Behind the stator of a 60 mm servo motor, one body must carry the rear bearing and enclose the holding brake. Measured from its front joint: the stator housing has a 54 mm bore in front; the bearing, 28 x 8 mm, starts at -1.5 mm, with a 1.4 mm spring washer behind it; the brake, 48 mm across, stands on a floor at 10.5 mm, held by three M3 screws from the front on a 41 mm circle, one of them at the top; and an end plate with a 54 mm spigot, 5.2 mm long, closes the rear at 45 mm. Four long M3 screws pass through at (16.8, 26.8) and by quarter turns, and four more end here, from the rear, in the mirrored places. A lead hood, 30 x 20.5 mm, sits on top from 10 mm on, 29.3 mm over the axis, with M2.5 screws 11.3 mm either side at 18.5 mm. A plug of 5.6 x 3.2 mm enters at 20.1 mm. Loads are 82 N on the bearing and 2 N m from the brake. IP65; 12,000 a year.

A380 die casting gives the two rooms back to back, with a 3 mm partition between them, and the bearing's seat in the front wall. The brake stays open from the rear, so its gap can be set after the bearings are in.

The bearing's bore is 28.02 mm, so the outer ring can slide against its washer. A recess 48.1 mm wide and 0.8 mm deep centres the brake, and its screws pass through the partition from an annular room that also takes their heads.

The outside leans in by 0.7 degrees for the die. A hood can't seal on a sloping face, so I mill a flat at 29.3 mm, with a 9 x 6 mm window in it. The hood's two screw holes run through into the brake's room, so their screws go in with thread locker, which seals them. Both ends are turned: a spigot with an O-ring groove in front, and a 54 mm bore with a 20 degree ramp behind. Cored pockets take metal out of the thick corners.

The part in build123d (millimetres):

```python
"""Brake housing.

z = 0 is the front joint, and z points to the rear; +y is up, and +x is to the right as seen from the rear.
Stations (names that end in _AT, and "at" in the bearing and the hood) count from the motor's mounting face, 69.5 in front of that joint.
"""

import math
from collections import namedtuple
from build123d import *

SIDE = 60
NOTCH, NOTCH_R, CORNER_R = 20.2, 4, 2.5  # clears the head of an M5 cap screw
BRAKE_HOUSING_AT = 69.5
PLATE_AT = 114.5
BRAKE_HOUSING_LENGTH = PLATE_AT - BRAKE_HOUSING_AT
STOCK, SWEEP_R = 0.5, 45  # machining stock on castings; a radius that clears their corners
BRAKE_HOUSING_DRAFT = 0.7
LEAD_IN = 0.5
FRONT_X, FRONT_Y, REAR_X, REAR_Y = 17.3, 27.2, 16.8, 26.8
FRONT_SCREWS, TIE_SCREWS = ([(x, y), (-y, x), (-x, -y), (y, -x)] for x, y in ((FRONT_X, FRONT_Y), (REAR_X, REAR_Y)))
COVER_SCREWS = [(-x, y) for x, y in TIE_SCREWS]
POCKET_X, POCKET_Y, POCKET_D = 16.2, 26, 3.6  # cored pockets in the corners that have no screw at the front joint
POCKETS = [(-POCKET_X, POCKET_Y), (-POCKET_Y, -POCKET_X), (POCKET_X, -POCKET_Y), (POCKET_Y, POCKET_X)]
M3, M3_CLOSE, M3_FREE, M25 = 3, 3.2, 3.4, 2.5
TAP_DRILL = {2: 1.6, 2.5: 2.05, 3: 2.5, 5: 4.2}
THREAD_DEPTH, DRILL_DEPTH = 8, 9.5  # blind M3 holes
SPIGOT_D = 54
SPIGOT_LENGTH = 5.2
SPIGOT_PLAY, SPIGOT_BORE_DEPTH = 0.04, 6  # fine turned, H7/g6
GROOVE_DEPTH = 1.15
GROOVE_W = 2.1
GROOVE_LAND = 1.1
RAMP_LENGTH, RAMP_ANGLE = 1.3, 20  # at each bore's mouth, which is 0.25 wider than the ring
Bearing = namedtuple("Bearing", "bore outside width inner_od ball at")
REAR_BEARING = Bearing(12, 28, 8, 17.1, 4.8, 68)
WAVE_H = 1.4
BRAKE_AT, PARTITION_T, BRAKE_PILOT_DEPTH = 80, 3, 0.8
BRAKE_SCREW_CIRCLE, SHAFT_WAY_D = 41, 19
POLE_D = 48
Hood = namedtuple("Hood", "at floor length width height top_width skirt top_length back screw_x screw_y seat lead_z window_x window_y window_w window_length")
BRAKE_HOOD = Hood(at=79.5, floor=29.3, length=20.5, width=30, height=11.6, top_width=14, skirt=1.6, top_length=13, back=4.7,
                  screw_x=11.3, screw_y=8.5, seat=3.4, lead_z=5, window_x=0, window_y=10.1, window_w=9, window_length=6)
SEAT_MARGIN = 0.5
SEAT_R = 2
TOP = Plane(origin=(0, 0, 0), x_dir=(-1, 0, 0), z_dir=(0, 1, 0))  # looks down on a housing; its y runs to the rear


def polar(r, angle):
    return r * math.cos(math.radians(angle)), r * math.sin(math.radians(angle))


def circle_of(diameter, count, start):
    return [polar(diameter / 2, start + 360 * k / count) for k in range(count)]


def outline(corners, plane=Plane.XY):
    """A closed figure through corners (x, y), or (x, y, radius) where they are rounded."""
    with BuildSketch(plane) as figure:
        with BuildLine():
            Polyline(*[c[:2] for c in corners], close=True)
        make_face()
        for x, y, radius in (c for c in corners if len(c) == 3):
            fillet(figure.vertices().sort_by_distance((x, y, 0))[0], radius)
    return figure.sketch


def half_section(corners):
    """A figure of (radius, z), to be revolved about z."""
    return outline(corners, Plane.XZ)


def ring_section(inside_d, outside_d, start, end):
    return half_section([(inside_d / 2, start), (outside_d / 2, start), (outside_d / 2, end), (inside_d / 2, end)])


def drill_section(d, depth, thread=None, thread_depth=0):
    """A blind hole down from z = 0, with its drill point, and its thread at the major diameter."""
    mouth = [(thread / 2, 0), (thread / 2, -thread_depth), (d / 2, -thread_depth)] if thread else [(d / 2, 0)]
    return half_section([(0, 0), *mouth, (d / 2, -depth), (0, -depth - 0.3 * d)])


def tapped_hole(thread, thread_depth, drill_depth):
    with BuildPart() as hole:
        revolve(drill_section(TAP_DRILL[thread], drill_depth, thread, thread_depth), Axis.Z)
    return hole.part


def body_corners():
    """The body's cross section."""
    corner = [(SIDE / 2, NOTCH, CORNER_R), (NOTCH, NOTCH, NOTCH_R), (NOTCH, SIDE / 2, CORNER_R)]
    return [(c * x - s * y, s * x + c * y, r) for c, s in ((1, 0), (0, 1), (-1, 0), (0, -1)) for x, y, r in corner]


def drafted_body(start, end, angle):
    """A cast length of the body, which is full size at its start."""
    base = Plane.XY.offset(start)
    with BuildPart() as prism:
        extrude(outline(body_corners(), base), end - start)
        draft(prism.faces().filter_by(Plane.XY, reverse=True), base, angle)
    return prism.part


def core_pins(places, d, face, depth):
    """Tapered pins of the die, which take the thick corners out from a joint face; a negative depth points forward."""
    with BuildPart() as pins:
        with BuildSketch(Plane.XY.offset(face)):
            with Locations(*places):
                Circle(d / 2)
        extrude(amount=depth, taper=3)
    return pins.part


def spigot_contour(d, root, way):
    """From the tip of a spigot to its root; way is 1 if it points to the rear."""
    r, tip = (d - SPIGOT_PLAY) / 2, root + way * SPIGOT_LENGTH
    return [(r - LEAD_IN / 2, tip), (r, tip - way * LEAD_IN), (r, root)]


def groove_span(root, way):
    return sorted((root + way * GROOVE_LAND, root + way * (GROOVE_LAND + GROOVE_W)))


def spigot_cuts(d, root, way):
    """What the lathe takes off round a spigot: its tip, its diameter, the joint face and the O-ring's groove."""
    contour = spigot_contour(d, root, way)
    tip, inside = contour[0][1], d / 2 - 3.5
    return [half_section([(inside, tip), *contour, (SWEEP_R, root), (SWEEP_R, tip + way), (inside, tip + way)]),
            ring_section(d - 2 * GROOVE_DEPTH, d + 1, *groove_span(root, way))]


def bore_contour(d, mouth, floor):
    """From the chamfered mouth of a bore to its floor."""
    way = math.copysign(1, floor - mouth)
    return [(d / 2 + LEAD_IN * 0.6, mouth), (d / 2, mouth + way * LEAD_IN), (d / 2, floor)]


def spigot_bore_contour(d, mouth, floor):
    """From the mouth of a bore, down the ramp that squeezes the O-ring, to its floor."""
    way = math.copysign(1, floor - mouth)
    return [(d / 2 + RAMP_LENGTH * math.tan(math.radians(RAMP_ANGLE)), mouth), (d / 2, mouth + way * RAMP_LENGTH), (d / 2, floor)]


def bore_cut(contour):
    return half_section([(0, contour[0][1]), *contour, (0, contour[-1][1])])


def hood_screws(hood, origin):
    """On the top of the housing that begins at that station: across, and along it."""
    return [(side * hood.screw_x, hood.at + hood.screw_y - origin) for side in (-1, 1)]


def hood_window(hood, origin, plane, inset=0):
    """The way for the wires through the housing's top."""
    with BuildSketch(plane) as window:
        with Locations((hood.window_x, hood.at + hood.window_y - origin)):
            SlotOverall(hood.window_w - 2 * inset, hood.window_length - 2 * inset)
    return window.sketch


BRAKE_FLOOR = BRAKE_AT - BRAKE_HOUSING_AT
REAR_BOSS_END = REAR_BEARING.at - BRAKE_HOUSING_AT - LEAD_IN
WAVE_FLOOR = REAR_BEARING.at + REAR_BEARING.width + WAVE_H - BRAKE_HOUSING_AT
REAR_BEARING_BORE = [*bore_contour(REAR_BEARING.outside + 0.02, REAR_BOSS_END, WAVE_FLOOR), (SHAFT_WAY_D / 2, WAVE_FLOOR), (SHAFT_WAY_D / 2, BRAKE_FLOOR)]
BRAKE_HOUSING_MOUTH = spigot_bore_contour(SPIGOT_D, BRAKE_HOUSING_LENGTH, BRAKE_HOUSING_LENGTH - SPIGOT_BORE_DEPTH)
BRAKE_PILOT = [(POLE_D / 2 + 0.05, BRAKE_FLOOR + BRAKE_PILOT_DEPTH), (POLE_D / 2 + 0.05, BRAKE_FLOOR)]
BRAKE_SCREWS = circle_of(BRAKE_SCREW_CIRCLE, 3, 90)


def brake_housing_pins():
    """Pockets in four corners, and leads for the tie screws' holes in the others."""
    return core_pins(POCKETS, POCKET_D, -STOCK, BRAKE_FLOOR) + core_pins(TIE_SCREWS, M3_CLOSE - STOCK, -STOCK, BRAKE_FLOOR - 2)


def brake_housing_casting():
    spigot, seat, end, tip = SPIGOT_D / 2 + STOCK, REAR_BEARING.outside / 2, BRAKE_HOUSING_LENGTH + STOCK, -SPIGOT_LENGTH - STOCK
    front, rear = BRAKE_FLOOR - PARTITION_T, BRAKE_FLOOR + BRAKE_PILOT_DEPTH
    front_room = [(seat + 2.6, tip), (seat + 3.2, front, 0.8), (spigot - 3.7, front, 0.8), (spigot - 3.1, tip)]
    seat_core = [(0, tip), (seat - 0.2, tip), (seat - 0.2, REAR_BOSS_END), (seat - 0.75, WAVE_FLOOR - STOCK, 0.6),
                 (SHAFT_WAY_D / 2 - 0.3, WAVE_FLOOR - STOCK), (SHAFT_WAY_D / 2 - 0.7, rear), (0, rear)]
    with BuildPart() as casting:
        add(drafted_body(-STOCK, end, BRAKE_HOUSING_DRAFT))
        revolve(half_section([(0, tip), (spigot - 0.1, tip), (spigot + 0.1, -STOCK, 0.6), (spigot + 1, -STOCK), (spigot + 1, 0), (0, 0)]), Axis.Z)
        revolve(half_section(front_room), Axis.Z, mode=Mode.SUBTRACT)
        revolve(ring_section(0, 2 * (seat + 4), tip, REAR_BOSS_END), Axis.Z, mode=Mode.SUBTRACT)
        revolve(half_section(seat_core), Axis.Z, mode=Mode.SUBTRACT)
        revolve(half_section([(0, rear), (spigot - 1.7, rear, 1), (spigot - 0.8, end), (0, end)]), Axis.Z, mode=Mode.SUBTRACT)
        add(brake_housing_pins(), mode=Mode.SUBTRACT)
    return casting.part


with BuildPart() as housing:
    add(brake_housing_casting())
    for cut in (*spigot_cuts(SPIGOT_D, 0, -1), bore_cut(REAR_BEARING_BORE), bore_cut(BRAKE_HOUSING_MOUTH), bore_cut(BRAKE_PILOT),
                ring_section(0, 2 * SWEEP_R, BRAKE_HOUSING_LENGTH, BRAKE_HOUSING_LENGTH + 1)):
        revolve(cut, Axis.Z, mode=Mode.SUBTRACT)
    with Locations(*TIE_SCREWS):
        Hole(M3_CLOSE / 2)
    with Locations(*[(x, y, BRAKE_FLOOR - PARTITION_T / 2) for x, y in BRAKE_SCREWS]):
        Cylinder(M3_FREE / 2, PARTITION_T + 1, mode=Mode.SUBTRACT)
    with Locations(*[(x, y, BRAKE_HOUSING_LENGTH) for x, y in COVER_SCREWS]):
        add(tapped_hole(M3, THREAD_DEPTH, DRILL_DEPTH), mode=Mode.SUBTRACT)
    with BuildSketch(TOP.offset(BRAKE_HOOD.floor)):  # flat seat for the hood
        with Locations((0, BRAKE_HOOD.at + BRAKE_HOOD.length / 2 - BRAKE_HOUSING_AT)):
            RectangleRounded(BRAKE_HOOD.width + 2 * SEAT_MARGIN, BRAKE_HOOD.length + 2 * SEAT_MARGIN, SEAT_R)
    extrude(amount=1, mode=Mode.SUBTRACT)
    extrude(hood_window(BRAKE_HOOD, BRAKE_HOUSING_AT, TOP.offset(SIDE / 2)), -SIDE / 4, mode=Mode.SUBTRACT)
    with BuildSketch(TOP.offset(SIDE / 2)):
        with Locations(*hood_screws(BRAKE_HOOD, BRAKE_HOUSING_AT)):
            Circle(M25 / 2)
    extrude(amount=-SIDE / 4, mode=Mode.SUBTRACT)

result = housing.part
```
